A floating plate has to be held by friction wherever it happens to stand. This part is drawn down by four screws and presses four pads on it. Datum: the floating plate's top, z = 0, and the column's axis.

- Screws: M4, greased, at 27 mm radius on the part's own X and Y axes. They lower it by exactly 0.77 mm.
- Pads: 8 mm round and 1.25 mm thick, each with a 3 mm pin, at 38.2 mm radius midway between the screws. Their faces stand at z = 0.25 when open.
- Each pad must press with about 80 N at the end of the stroke, without adjustment for small errors in height.
- Held side load: 96 N, with no noticeable shift.
- A fixed column 43 mm square, parallel to X and Y, its corners cut off to 46 mm across the diagonals, stands inside it.
- The screws' collars are at z = 5.7.
- 60 a year.

The stroke is fixed, so a stiff plate would turn every 0.1 mm of error into a large change of force. The part must therefore be its own spring: soft in height, stiff sideways.

I make it a square frame, 64 mm outside and 44 mm inside, with a screw in the middle of each side and a pad at each corner. Round the screws it is 4 mm thick over 8 mm, enough for the thread. Between them it is 1.2 mm thick and 10 mm wide, so each strip is (10 / 1.2)² = 69 times stiffer sideways than in height. The pads' gap uses 0.25 mm of the stroke and 0.52 mm bends the corners. I estimate 165 N/mm and 310 MPa, both to be tested.

Spring-hard phosphor bronze suits the bending and the greased threads. The frame is laser cut, then drilled and tapped while still stiff; the corners are milled thin last. R1 fillets ease the steps.

The model, in FreeCAD:

```python
"""Clamp plate. Four nuts joined by thin corners, which are the clamp's springs: they give along Z and are stiff sideways.

Here z = 0 is the plate's own underside, which stands 1.5 mm above the floating plate's top when open.
"""

import math
import FreeCAD as App
import Part
from FreeCAD import Vector

MODULE = 0.5
WHEEL_TEETH = 88
PINION_TEETH = 20
CLAMP_W = 10
CLAMP_LEAF_T = 1.2
CLAMP_T = 4
CLAMP_NUT_L = 8
CLAMP_ROOT_R = 1
CLAMP_IN_R = 4.5
PAD_PIN_D = 3
GEAR_R = MODULE * (WHEEL_TEETH + PINION_TEETH) / 2


def polar(r, count, start=0.0):
    """Evenly spaced places on a circle."""
    return [(r * math.cos(math.radians(start + 360 * k / count)), r * math.sin(math.radians(start + 360 * k / count))) for k in range(count)]


def corners(x, y):
    return [(x, y), (-x, y), (-x, -y), (x, -y)]


CLAMP_NUTS, CLAMP_CORNERS = polar(GEAR_R, 4), corners(GEAR_R, GEAR_R)  # places of the screws' threads and of the pads' pins


def rounded_square(size, r, height):
    """A square block about the Z axis, with rounded upright edges."""
    block = Part.makeBox(size, size, height, Vector(-size / 2, -size / 2, 0))
    upright = [e for e in block.Edges if abs(e.CenterOfMass.z - height / 2) < 0.01]
    return block.makeFillet(r, upright)


def clamp_frame():
    """A square frame round the column, with a spindle in the middle of each side."""
    outer = rounded_square(2 * GEAR_R + CLAMP_W, CLAMP_W / 2, CLAMP_LEAF_T)
    inner = rounded_square(2 * GEAR_R - CLAMP_W, CLAMP_IN_R, CLAMP_LEAF_T)
    return outer.cut(inner)


nut = Part.makeBox(CLAMP_W, CLAMP_NUT_L, CLAMP_T, Vector(GEAR_R - CLAMP_W / 2, -CLAMP_NUT_L / 2, 0))
nuts = [nut.rotated(Vector(0, 0, 0), Vector(0, 0, 1), 90 * k) for k in range(4)]
part = clamp_frame().multiFuse(nuts).removeSplitter()

roots = [e for e in part.Edges if abs(e.CenterOfMass.z - CLAMP_LEAF_T) < 0.01 and abs(e.Length - CLAMP_W) < 0.01]
part = part.makeFillet(CLAMP_ROOT_R, roots)

holes = []
for places, d in ((CLAMP_NUTS, 4), (CLAMP_CORNERS, PAD_PIN_D)):
    for x, y in places:
        holes.append(Part.makeCylinder(d / 2, CLAMP_T + 2, Vector(x, y, -1)))

result = part.cut(holes)
Part.show(result)
```
